- Holds the lens that focuses a parallel beam from above into the wells of a microplate, and passes emitted light back up.
- Lens: plano-convex fused silica, 12.7 mm in diameter, 4.6 mm thick, radius 13.8 mm, focal length 30 mm. It must be removable.
- Seat: a 3 mm aluminium arm with a 20.2 mm hole, and two M3 threads 28 mm apart, centred on the hole. The arm moves up and down by 10 mm to focus.
- Datum: the arm's top face at its lowest position. A felt ring of 19.8 mm bore, 3 to 8 mm below it, must stay closed round the part at every height, to keep the plate chamber dark.
- The tallest plate passes 18 mm below the datum.
- With the arm at its highest, a drawer passes 9 mm above its top face.
- Load: only its own weight and the felt's drag.
- Up to 45 °C; 600 a year.

Two limits fix the length below the flange. At the highest focus the felt begins 13 mm below the arm's top face, and at the lowest a tall plate passes 18 mm below it. At 16 mm the nose still fills 3 mm of the felt when up, and clears the plate by 2 mm when down.

The barrel is turned from aluminium 6061, because lens seat, thread and outside must share one axis. The outside is 20 mm, so the felt grips it by 0.1 mm all round.

The lens goes in from the nose with its curved side up, toward the parallel beam, which gives the sharper focus. It rests on the edge of the 10 mm bore and so centres itself. An M14x0.5 thread takes a ring that presses on its flat side; the thread runs 0.8 mm past that face, so the ring tightens on glass.

A flange of 34 x 3 mm rests on the arm, with two holes for M3 screws. Black anodising cuts reflections inside the bore.

CAD program (build123d, mm):

```python
"""Lens barrel."""

from build123d import *

BARREL_D = 20
BARREL_LENGTH = 16
BARREL_FLANGE = 3
LENS, LENS_SEAT, LENS_THREAD, BARREL_BORE = (12.7, 4.6, 13.8), 7.5, 4.6, 10  # diameter, thickness and radius of an f 30 lens; it focuses 23 below the nose
ON = (Align.CENTER, Align.CENTER, Align.MIN)
CUT = Mode.SUBTRACT


def grid(places, a, b=0):
    """Two or four places at centres a x b about each given one."""
    return [p * Pos(x, y) for p in places for x in sorted({-a / 2, a / 2}) for y in sorted({-b / 2, b / 2})]


def round_bar(d, z0, z1, places=(Pos(),), mode=Mode.ADD):
    with Locations(*[p * Pos(0, 0, z0) for p in places]):
        Cylinder(d / 2, z1 - z0, align=ON, mode=mode)


def bore(d, z0, z1, places=(Pos(),)):
    round_bar(d, z0, z1, places, CUT)


nose = -BARREL_LENGTH
with BuildPart() as barrel:
    round_bar(BARREL_D, nose, 0)
    round_bar(34, 0, BARREL_FLANGE)
    bore(BARREL_BORE, nose, BARREL_FLANGE)
    bore(LENS[0] + 0.1, nose, nose + LENS_SEAT)
    bore(13.5, nose, nose + LENS_THREAD + 0.8)
    bore(14, nose, nose + LENS_THREAD)  # M14 x 0.5; the ring seats 0.8 short of its end
    bore(3.4, 0, BARREL_FLANGE, grid([Pos()], 28))

result = barrel.part
```
